A saw bar's nose is a sandwich: the 4 mm bar, or in one place a hardened bush 4 mm long, between two spring-steel cheeks of 0.8 mm. All holes are 3.1 mm. We need what holds the sandwich together, for good, at three places; that makes 900 a year.

The whole nose follows the chain into its own cut, which is 7.6 mm wide and centred on the bar, so nothing may stand out beyond 3.8 mm from the middle plane. The place in the bush also carries the nose roller, on which both runs of chain pull with 150 N each. Sawdust, oil and vibration are constant.

The cut leaves little for heads. The sandwich is 4 + 2 x 0.8 = 5.6 mm thick, so 1.0 mm remains on each side. Flat heads 0.4 mm high bring the whole to 6.4 mm and keep 0.6 mm clear of the wood. At 5.5 mm across they cover the holes by 1.2 mm all round.

The shank is 3 mm. Under 300 N in double shear it bears 300 / (2 x 7.07) = 21 MPa, so mild steel is strong enough, and it is soft enough to be pressed flat cold without cracking the hard cheeks.

Heads this thin aren't a stock rivet form, so it is turned from bar with one head. The other is formed when the nose is together: it holds 9.5 mm³, and the shank takes another 2.7 mm³ as it swells to fill the 3.1 mm holes. For both, the shank must stand out by 12.2 / 7.07 = about 1.7 mm before pressing. All three places take the same rivet.

The part in build123d (millimetres):

```python
"""Nose rivet, drawn with both heads, but with its shank still at the turned 3 mm; it is turned with the upper head only. Z = 0 is under that head, and the bar's middle plane lies at z = -2.8."""

import math
from build123d import *

PITCH = {3: 0.5, 4: 0.7, 5: 0.8, 6: 1, 8: 1.25, 10: 1.5, 12: 1.5, 14: 1.25}  # metric threads; M12 and M14 are fine


def sin(a):
    return math.sin(math.radians(a))


def tan(a):
    return math.tan(math.radians(a))


LEAD_IN = 1.3
BAR_T = 4
CHEEK_T = 0.8
RIVET_D, RIVET_HEAD, RIVET_GRIP = 3, (5.5, 0.4), BAR_T + 2 * CHEEK_T  # flat heads, which pass through the kerf
NOSE_RIVET = [(0, RIVET_HEAD[1]), RIVET_HEAD, (RIVET_HEAD[0], 0), (RIVET_D, 0), (RIVET_D, -RIVET_GRIP), (RIVET_HEAD[0], -RIVET_GRIP),
              (RIVET_HEAD[0], -RIVET_GRIP - RIVET_HEAD[1]), (0, -RIVET_GRIP - RIVET_HEAD[1])]


def cornered(points):
    """A closed outline as lines (start, end) and arcs (start, middle, end)."""
    runs = []
    for before, here, after in zip([points[-1], *points], points, [*points[1:], points[0]]):
        p, size = Vector(*here[:2]), here[2] if len(here) > 2 else 0
        a, b = (Vector(*before[:2]) - p).normalized(), (Vector(*after[:2]) - p).normalized()
        half = a.get_angle(b) / 2
        if size > 0:
            runs.append([p + a * size / tan(half), p + (a + b).normalized() * (size / sin(half) - size), p + b * size / tan(half)])
        else:
            runs.append([p - a * size, p - b * size] if size else [p])
    parts = []
    for run, following in zip(runs, [*runs[1:], runs[0]]):
        parts += [run] * (len(run) > 1) + [[run[-1], following[0]]] * ((run[-1] - following[0]).length > 1e-6)
    return parts


def face_of(parts):
    face = Face(Wire([Edge.make_line(*p) if len(p) == 2 else Edge.make_three_point_arc(*p) for p in parts]))
    return face if face.normal_at().Z > 0 else -face


def outline(points):
    return face_of(cornered(points))


def half_section(profile):
    return Plane.XZ * outline([(p[0] / 2, *p[1:]) for p in profile])


def hole_profile(hole):
    """A hole as its tools leave it, from the mouth at z = 0 inward."""
    d, z = hole.d, hole.depth
    core, further = {"tap": (d - PITCH.get(d, 1), 2 * PITCH.get(d, 1)), "dowel": (round(d - 0.2, 1), 1), "blind": (d, 0), "sunk": (d, 0)}.get(hole.kind, (0, 0))
    sink = {"seat": 0.5, "sunk": LEAD_IN}.get(hole.kind)
    mouth = [(d + 2 * sink, 0), (d, sink)] if sink else [(d, 0)]
    foot = [(core, z), (core, z + further)] * bool(further) + [(0, z + further + core / 2 / tan(70))]
    return [(0, 0), *mouth, (d, z), *foot]


def drill(*sets):
    """Cuts sets of holes into the part that is being built."""
    for hole in sets:
        tool = Solid.revolve(half_section(hole_profile(hole)), 360, Axis.Z)
        add([Plane(spot, z_dir=hole.way).location * tool for spot in hole.spots], mode=Mode.SUBTRACT)


def turned(profile, *holes):
    with BuildPart() as piece:
        revolve(half_section(profile), Axis.Z)
        drill(*holes)
    return piece.part


result = turned(NOSE_RIVET)
```
